Two of these loose pins stand in each manual bar bender, one as the lever's hinge and one as an anchor for the bar, so 6,000 are needed a year. Each drops by hand through 16 mm painted holes in two fixed legs, 10 mm thick and 80 mm apart; with the top face as datum, a plate lies 106 mm below. On the hinge, a 51 mm high die near mid-height pushes with 19 kN, while the fixed legs hold back 11.2 kN at 90 mm centres and the lever's two legs 7.8 kN at 66 mm centres. The next hole is 22.2 mm away and may hold a similar pin, and a 4 mm wire loop must hang in the top for pulling it out.

The shank is 15.6 mm, 0.4 mm under the bare hole, so that it still drops in after painting. The hinge case sets the steel. Half the forces on each side give 5.6 × 45 + 3.9 × 33 − 9.5 × 12.75 = 260 N m, and 260,000 / 373 mm³ is about 700 N/mm². Mild steel would bend, so the pin is turned from 42CrMo4, then hardened and tempered to a yield near 1,100.

The shank is 103 mm long: right through both legs, and 3 mm short of the plate. The pin hangs by a 20 mm head, which leaves 2.2 mm to a neighbour's head. The head is 24 mm high, with a 6 mm cross hole for the loop.

A 0.4 mm radius under the head eases the corner, and a 1 mm chamfer at the tip finds the holes. The tip has a centre hole, which steadies the slim shank in the lathe.

The model, in build123d:

```python
"""Long hitch pin."""

import math
from build123d import *

PIN_HOLE = 16
PIN_PLAY = 0.4  # 0.24 is left in the coated holes, so that they drop in by hand
PIN_D, PIN_HEAD_D, PIN_HEAD_H = PIN_HOLE - PIN_PLAY, 20, 24
LONG_PIN_L = 103
EYE_D, EYE_Z = 6, 11
PIN_EDGE, PIN_LEAD, PIN_ROOT = 0.8, 1, 0.4
CENTRE_DEPTH = 2.5  # 60 degree centre hole in the hitch pins' tips
UP = (Align.CENTER, Align.CENTER, Align.MIN)
DOWN = (Align.CENTER, Align.CENTER, Align.MAX)


def headed_pin(d, length, head_d, head_h):
    """The head stands on z = 0, the shank hangs below."""
    with BuildPart() as pin:
        Cylinder(head_d / 2, head_h, align=UP)
        Cylinder(d / 2, length, align=DOWN)
        tip, shoulder, top = pin.edges().filter_by(GeomType.CIRCLE).group_by(Axis.Z)
        chamfer(top, PIN_EDGE)
        chamfer(tip, PIN_LEAD)
        fillet(shoulder.sort_by(SortBy.RADIUS)[0], PIN_ROOT)
    return pin.part


length = LONG_PIN_L

with BuildPart() as pin:
    add(headed_pin(PIN_D, length, PIN_HEAD_D, PIN_HEAD_H))
    with Locations(Location((0, 0, EYE_Z), (90, 0, 0))):
        Hole(EYE_D / 2)
    with Locations((0, 0, -length)):
        Cone(CENTRE_DEPTH * math.tan(math.radians(30)), 0, CENTRE_DEPTH, align=UP, mode=Mode.SUBTRACT)

result = pin.part
```
